Joins a hollow reducer's output to the wrist of a robot arm. Datum: the output's face, z toward the wrist, angles from the reducer's first hole.

Reducer: output 150 across; nine M10 threads on a 122 circle, every 40°; 8 mm pin at 60° on that circle. Inside the holes its face has an O-ring of its own, in a groove 89 to 97 mm across. Its fixed parts stay 14 mm behind the face.

Wrist: face at z = 20, bore 150 × 7, flange 212 across with eight 9 mm holes on a 194 circle at 18, 80, 100, 162, 200, 240, 300 and 340°, 8 mm pin at 270°. Its screws come from the wrist side.

A bearing sleeve, 70.09 across, is pressed into the middle over 24 mm, ending at z = 25.

Peak load: 1,200 N m of twist and 1,600 N m of bending. The wrist is full of grease, which must not leak out at the reducer. A 6 mm gauge pin finds the zero on your rim, at 90°. We need 200 a year.

Everything here is round and concentric, so the ring is turned from 6061-T6, and the holes follow on the mill. Aluminium keeps weight off the end of the arm.

The ring is 220 mm across and 26 thick. A 150 mm recess, 6 deep, centres it on the reducer. On the other side a 149.97 mm spigot stands 5 mm high in the wrist's 7 mm bore, so the flat faces meet first.

The nine M10 heads are sunk 11 mm, so they stay below the spigot's end. They lie in grease, and a groove for an O-ring, 137 mm across, runs outside them in the recess. Inside them, the reducer's own O-ring seals against the ring. The flat joint with the wrist gets a bead of liquid gasket inside the M8 holes, which is not drawn; without it, grease would come out through those holes.

The M8 holes go through the ring and are threaded 19.5 mm deep. Bending loads the worst of those screws with 4 × 1,600 / (8 × 0.194) = 4.1 kN, which is light for M8. Reamed holes for both 8 mm pins keep the wrist's zero when the joint is taken apart, and the gauge seat is reamed in the rim.

The model, in CadQuery:

```python
"""Wrist ring. Joins the reducer's output to the wrist, which is called the knuckle here. z = 0 is the rim's end, 6 mm behind the output's face."""

import math
import cadquery as cq

EDGE = 0.5
PLAY = 0.03
GROOVE_WIDTH = 4
GROOVE_DEPTH = 2.4
DOWEL_D = 8
DOWEL_LENGTH = 20
GAUGE_D, GAUGE_DEEP = 6, 7

# The reducer's output
OUT_D = 150
OUT_CIRCLE = 122
OUT_ANGLES = [360 * k / 9 for k in range(9)]
OUT_PIN = 60
OUT_GRIP = 14
OUT_CLEARANCE = 11
OUT_COUNTERBORE = 18

RECESS = 6
WRIST_RING_SEAL = 137
WRIST_RING_D = 220
WRIST_RING_THICK = 26
WRIST_PILOT = 150
SLEEVE_SEAT = 70
KNUCKLE_CIRCLE = 194
KNUCKLE_ANGLES = (-170, -108, -70, -30, 30, 70, 108, 170)

# M8 x 35 screws, which pass 18 mm before their threads begin
KNUCKLE_SCREW_D = 8
KNUCKLE_PITCH = 1.25
KNUCKLE_CORE = 6.8
KNUCKLE_THREAD = 35 - 18 + 2 * KNUCKLE_PITCH

WRIST_RING_TOP = WRIST_RING_THICK + RECESS - 1


def polar(radius, angle):
    return radius * math.cos(math.radians(angle)), radius * math.sin(math.radians(angle))


def spun(points):
    """A body of revolution about Z through (radius, z)."""
    return cq.Workplane("XZ").polyline(points).close().revolve(360, (0, 0, 0), (0, 1, 0))


def point_of(d):
    return 0.3 * d


def reamed(d=DOWEL_D, depth=DOWEL_LENGTH / 2 + 1):
    """The cutter for a dowel's hole, down from z = 0."""
    core = d - 0.2
    return spun([
        (0, 1), (0, -depth - 1 - point_of(core)), (core / 2, -depth - 1), (core / 2, -depth),
        (d / 2, -depth), (d / 2, -EDGE), (d / 2 + EDGE, 0), (d / 2 + EDGE, 1),
    ])


def gauge_seat():
    """Reamed in a jig, down to the drill's point."""
    core, radius = GAUGE_D - 0.2, GAUGE_D / 2
    return spun([
        (0, 1), (0, -GAUGE_DEEP - point_of(core)), (radius, -GAUGE_DEEP),
        (radius, -EDGE), (radius + EDGE, 0), (radius + EDGE, 1),
    ])


# The turned body; outer corners are chamfered
rim, pilot = WRIST_RING_D / 2, (WRIST_PILOT - PLAY) / 2
recess, bore = OUT_D / 2, SLEEVE_SEAT / 2
ring = spun([
    (rim - EDGE, 0), (rim, EDGE),
    (rim, WRIST_RING_THICK - EDGE), (rim - EDGE, WRIST_RING_THICK),
    (pilot, WRIST_RING_THICK),
    (pilot, WRIST_RING_TOP - EDGE), (pilot - EDGE, WRIST_RING_TOP),
    (bore + EDGE, WRIST_RING_TOP), (bore, WRIST_RING_TOP - EDGE),
    (bore, RECESS + EDGE), (bore + EDGE, RECESS),
    (recess, RECESS),
    (recess, EDGE), (recess + EDGE, 0),
])

# Seats for the heads of the output's screws, with their clearance holes
ring = (
    ring.copyWorkplane(cq.Workplane("XY", origin=(0, 0, WRIST_RING_TOP)))
    .pushPoints([polar(OUT_CIRCLE / 2, angle) for angle in OUT_ANGLES])
    .cboreHole(OUT_CLEARANCE, OUT_COUNTERBORE, WRIST_RING_TOP - RECESS - OUT_GRIP)
)

# For an O-ring of that bore
ring = ring.cut(
    cq.Workplane("XY", origin=(0, 0, RECESS))
    .circle(WRIST_RING_SEAL / 2 + GROOVE_WIDTH)
    .circle(WRIST_RING_SEAL / 2)
    .extrude(GROOVE_DEPTH)
)

# Threads for the knuckle's screws, on holes that go through
ring = (
    ring.copyWorkplane(cq.Workplane("XY", origin=(0, 0, WRIST_RING_THICK)))
    .pushPoints([polar(KNUCKLE_CIRCLE / 2, angle - 90) for angle in KNUCKLE_ANGLES])
    .cboreHole(KNUCKLE_CORE, KNUCKLE_SCREW_D, KNUCKLE_THREAD)
)

# Dowels to the knuckle and to the reducer's output
ring = ring.cut(reamed().translate((0, -KNUCKLE_CIRCLE / 2, WRIST_RING_THICK)))
ring = ring.cut(
    reamed()
    .rotate((0, 0, 0), (1, 0, 0), 180)
    .translate((*polar(OUT_CIRCLE / 2, OUT_PIN), RECESS))
)

ring = ring.cut(
    gauge_seat()
    .rotate((0, 0, 0), (1, 0, 0), -90)
    .translate((0, WRIST_RING_D / 2, WRIST_RING_THICK / 2))
)

result = ring
```
